A thread grinding machine carries two small marked plates on the front of its cast-iron bed, one for its ratings and one for its oils; at 40 machines a year that makes 80 plates. Each lies on a flat painted face over two M3 tapped holes, 86 mm apart on a level line, and at the tighter of the two places this line runs 24 mm above the edge of a control panel and 23 mm below the start of the bed's sloping rim. The plate carries no load, but mineral oil and grit reach it and it is wiped often.

Nothing loads this plate and the iron behind supports it all over, so 0.91 mm aluminium sheet is enough. It does not rust under oily hands, and anodising gives it a harder face against gritty cloths. Laser cutting makes outline and holes in one step, without a die that 80 plates a year would not repay.

The height follows from the tighter place: 44 mm, centred on the holes, stays 2 mm clear of the panel and 1 mm clear of the rim. The length of 96 mm puts each hole 5 mm from its end, so a 5.7 mm screw head lies wholly on the plate with 2 mm to spare. The holes are 3.4 mm, which gives an M3 screw 0.2 mm all round for errors in the tapped holes. The corners have a 2 mm radius, so that they do not catch the cloth.

The model, in OpenSCAD:

```openscad
// Data plate.

$fn = 96;

width = 96;
height = 44;
thickness = 0.91;
spacing = 86;
corner_radius = 2;
clearance = 3.4;  // M3

linear_extrude(thickness)
    difference() {
        offset(r = corner_radius)
            square([width - 2 * corner_radius, height - 2 * corner_radius], center = true);
        for (x = [-spacing / 2, spacing / 2])
            translate([x, 0])
                circle(d = clearance);
    }
```
